Background: a reception robot shows its state by blue light at the four rounded corners of its base. This part lets the light out.
- The skirt's outer face has a radius of 56 mm about the corner's vertical axis and runs on straight at both ends of the quarter circle. Its wall is 3 mm thick.
- The band that may be opened lies between 134 and 164 mm above the floor. The opening will be cut to the part.
- Behind it lies a flat board with six blue LEDs, 145 mm above the floor. Its outer edge is 45 mm from the corner's axis, and its ends reach 50 mm.
- The light must be visible from the front and from the side, without single bright dots.
- Left and right corners mirror each other; one part for all is wanted.
- 240 a year.

To be seen from two sides, the lens covers the whole quarter circle and runs on for 9 mm at one end and 4 mm at the other. It is 14 mm high, centred at 147 mm, which leaves skirt above and below.

It is 3 mm thick, from 54.5 to 57.5 mm radius. So it stands 1.5 mm proud of the skirt, and 1.5 mm of its edge sits in the opening for the adhesive. The nearest corner of the LED board stays at least 4.5 mm behind it.

I print it in translucent blue PETG. The layers scatter the light and blur the LEDs, and no mould has to be paid for. It is printed standing on edge, so the curve needs no support.

Its upper and lower halves are alike. Turned upside down, the same piece fits the mirrored corner. One end has 4 mm corner radii, and the other is cut straight.

CAD program (CadQuery, mm):

```python
"""Corner lens, drawn in its place at the front left corner: the robot faces -Y, the floor is z = 0, and the corner's axis stands at x = 117, y = -252."""

import cadquery as cq

BASE_W, BASE_FRONT, BASE_REAR, BASE_CORNER = 350, -310, 290, 58
DECK_EDGE_Z = 165
BAND_Z = 134
SKIRT_INSET = 2
SKIRT_WALL = 3
LENS_Z, LENS_H, LENS_X, LENS_REACH = 147, 14, 108, 62


def base_outline(inset=0.0):
    return (
        cq.Sketch()
        .rect(BASE_W - 2 * inset, BASE_REAR - BASE_FRONT - 2 * inset)
        .vertices()
        .fillet(BASE_CORNER - inset)
        .reset()
    )


def lens_zone():
    """Where the lens of the front left corner lies."""
    return (
        cq.Workplane("XZ", origin=(LENS_X + 50, BASE_FRONT + LENS_REACH, LENS_Z))
        .rect(100, LENS_H)
        .extrude(100)
        .edges("|Y")
        .fillet(4)
    )


base = cq.Workplane("XY", origin=(0, (BASE_FRONT + BASE_REAR) / 2, BAND_Z))
outer = base.placeSketch(base_outline(SKIRT_INSET - 1.5)).extrude(DECK_EDGE_Z - BAND_Z)
inner = base.placeSketch(base_outline(SKIRT_INSET + SKIRT_WALL - 1.5)).extrude(
    DECK_EDGE_Z - BAND_Z, combine=False
)

result = outer.cut(inner).intersect(lens_zone())
```
